An indoor guided vehicle's load rack rolls on six large swivel castors and a small one, and this part joins one large castor to the frame. The frame offers two parallel 28 mm pipes, 100 mm apart and level; measure outward from the inner pipe's axis. Bridges over both pipes pull the part up against them, each with one M6 screw at 50 mm, and there is one bridge 54 mm to either side of the castor. The castor's top is 105 × 85 mm with four M8 screws on 80 × 60 mm, the long side along the pipes. Its wheel sweeps a 112 mm radius and must miss a drive unit whose side stands 35 mm inside the inner pipe's axis. Allow 1,340 N on one castor, a third of the loaded rack. We need 240 a year for dry halls.

The sweep decides where the castor goes. Midway between the pipes, at 50 mm, the wheel would reach 62 mm inside the inner pipe and hit the drive unit. I put its axis at 81 mm, where it reaches 31 mm and leaves 4 mm.

The wheel trails by 36 mm, so it bends the plate most when it points inward and stands 45 mm from the inner pipe: 1,340 × 45 × 55 / 100 = 33 N·m. The bridge holes and the inner castor holes lie nearly in line beside it, at 50 and 51 mm, and leave 136 − 2 × 6 − 2 × 8 = 108 mm of width. At 7.94 mm thick that is only 29 MPa. Thread length sets the thickness instead. 7.94 mm gives the M8 screws one diameter of thread, so no nuts are needed above the plate. Between the pipes a spanner hardly fits, and the outer two screws, at 111 mm, lie under the outer pipe, where a nut doesn't fit at all. The screws must end flush: 1.9 mm higher, those two meet the pipe.

It is a flat rectangle of S235, 136 × 141 mm, laser cut, tapped and zinc plated. The 136 mm length takes in the bridge screws. Their axes lie only 1.5 mm beyond the castor's top, so they must end inside the plate, or they press on its edge.

The model, in CadQuery:

```python
"""Castor plate.

The origin is the middle of its underside, 54.5 mm outward from the inner pipe's axis; x runs along the pipes, y outward.
OUTER_Y, INNER_Y, CASTOR_Y and CASTOR_PLATE_Y count from the vehicle's middle.
"""

import cadquery as cq

THICK = 7.94
PIPE_D = 28
PIPE_R = PIPE_D / 2
OUTER_Y, INNER_Y = 405, 305
BASE_Z = 198
LINK_HALF = (OUTER_Y - INNER_Y) / 2
RACK_CASTOR = dict(d=150, w=34, h=BASE_Z - PIPE_R - THICK, trail=36, plate=(105, 85), holes=(80, 60), screw=8)
CASTOR_Y, CASTOR_CLAMP_X = 386, 54
CASTOR_PLATE_L, CASTOR_PLATE_Y = 136, (289, 430)
SIDES = (-1, 1)


def grid(pitch):
    """Two or four places about the origin."""
    return sorted({(i * pitch[0] / 2, j * pitch[1] / 2) for i in SIDES for j in SIDES})


def flat(length, width, t, holes, corner=4):
    """A rectangular plate on z = 0; holes gives the places for each diameter."""
    part = cq.Workplane("XY").rect(length, width).extrude(t).edges("|Z").fillet(corner)
    for d, places in holes.items():
        part = part.faces(">Z").workplane(origin=(0, 0, 0)).pushPoints(places).hole(d)
    return part


middle = sum(CASTOR_PLATE_Y) / 2
clamps = [(side * CASTOR_CLAMP_X, OUTER_Y - LINK_HALF - middle) for side in SIDES]
castor = [(x, y + CASTOR_Y - middle) for x, y in grid(RACK_CASTOR["holes"])]

result = flat(CASTOR_PLATE_L, CASTOR_PLATE_Y[1] - CASTOR_PLATE_Y[0], THICK, {6: clamps, 8: castor})
```
